At the lower end of each loader arm two side plates stand 88.9 mm apart. Something must join them ahead of and below the rocker pin, so that they cannot rack when the bucket catches on one corner.

Measure back and up from the toe pin. The rocker pin's sleeve, 66.7 mm in diameter, is at 115, 180. A cross tube of 88.9 mm is at 227, 214. The arm's end cap is centred at 218, 313; it is 197 mm deep and rises 25° towards the front. The toe pin's own sleeve must stay free.

The plates' front edge is a stop face, 55 mm from the toe pin and looking forward and 26° up; stay behind it. The pins bring 94 kN and 30 kN into the plates. Manure and water get in and must run out. Make 400 a year.

A single folded strip does this with fewer welds than separate plates. It is 6.35 mm S355, as wide as the gap, laser-cut and bent twice on the press brake with a 9.5 mm inside radius.

It starts on the arm's end cap and runs down in front of the rocker sleeve, with about 17 mm between them. It then turns back beneath the sleeve and up behind the cross tube, ending about 5 mm clear of it. The front and rear legs are nearly parallel and the middle one crosses them at about 80°, so the side plates are braced in two directions. The front corner stays 25 mm behind the stop face.

The back is left open. The rear bend is the lowest point, so water would collect there. Both ends of that bend are notched, 12 mm in from the edge and 30 mm along each leg, to drain it.

The part in CadQuery (millimetres):

```python
"""Toe web.

Places are back and up in the loader's side view, with the toe pin at (1055, 495).
The finished part's origin is the upper end of the front leg's outer face, at mid-width:
132 back and 351 up from the toe pin.
"""

import math
import cadquery as cq


def polar(length, angle):
    return cq.Vector(length * math.cos(math.radians(angle)), length * math.sin(math.radians(angle)))


def slope(a, b):
    return math.degrees(math.atan2(b.y - a.y, b.x - a.x))


def left_of(line, t):
    """The polyline that runs t to the left of this one."""
    normals = [polar(1, slope(a, b) + 90) for a, b in zip(line, line[1:])]
    return [p + (m + n) * (t / (1 + m.dot(n))) for p, m, n in zip(line, normals[:1] + normals, normals + normals[-1:])]


def points(*pairs):
    return [cq.Vector(*p) for p in pairs]


SHEET = 4.76
LIGHT = 6.35
RADIUS = {SHEET: 9.5, LIGHT: 9.5}
ARM_W = 88.9
CROOK = cq.Vector(2123, 2080)
FRONT_SLOPE, FRONT_TAPER, FRONT_DEPTH, FRONT_L = 244.6, 4.7, 445, 1510
FRONT_START = CROOK + polar(FRONT_DEPTH / 2, FRONT_SLOPE - 90)
TOE_CAP = FRONT_START + polar(FRONT_L + polar(RADIUS[SHEET] + SHEET, FRONT_TAPER).y + SHEET / 2, FRONT_SLOPE)
TOE_WEB_LINE = [
    TOE_CAP + polar(SHEET / 2, FRONT_SLOPE) + polar(94, FRONT_SLOPE - 90),
    *points((1085, 625), (1290, 575), (1337, 696)),
]
DRAIN_L, DRAIN_W = 30, 12  # the toe is open at the back, and drains at both ends of its lowest bend


def plate(corners, t):
    """A plate of thickness t about its middle plane."""
    return cq.Workplane("XY").polyline([p.toTuple() for p in corners]).close().extrude(t / 2, both=True)


def folded(line, t, width):
    """A sheet to the left of a line whose bends all turn left."""
    inside = left_of(line, t)
    sheet = plate(line + inside[::-1], width)
    for outer, inner in zip(line[1:-1], inside[1:-1]):
        sheet = sheet.edges(cq.selectors.NearestToPointSelector(outer.toTuple())).fillet(RADIUS[t] + t)
        sheet = sheet.edges(cq.selectors.NearestToPointSelector(inner.toTuple())).fillet(RADIUS[t])
    return sheet


# the start of the line is the part's origin
line = [p - TOE_WEB_LINE[0] for p in TOE_WEB_LINE]
a, low, b = line[1:]
bend = [low + polar(DRAIN_L, slope(low, a)), low, low + polar(DRAIN_L, slope(low, b))]
drain = plate(left_of(bend, -1) + left_of(bend, 3 * LIGHT)[::-1], 2 * DRAIN_W)

web = folded(line, LIGHT, ARM_W)
for z in (-ARM_W / 2, ARM_W / 2):
    web = web.cut(drain.translate((0, 0, z)))

result = web
```
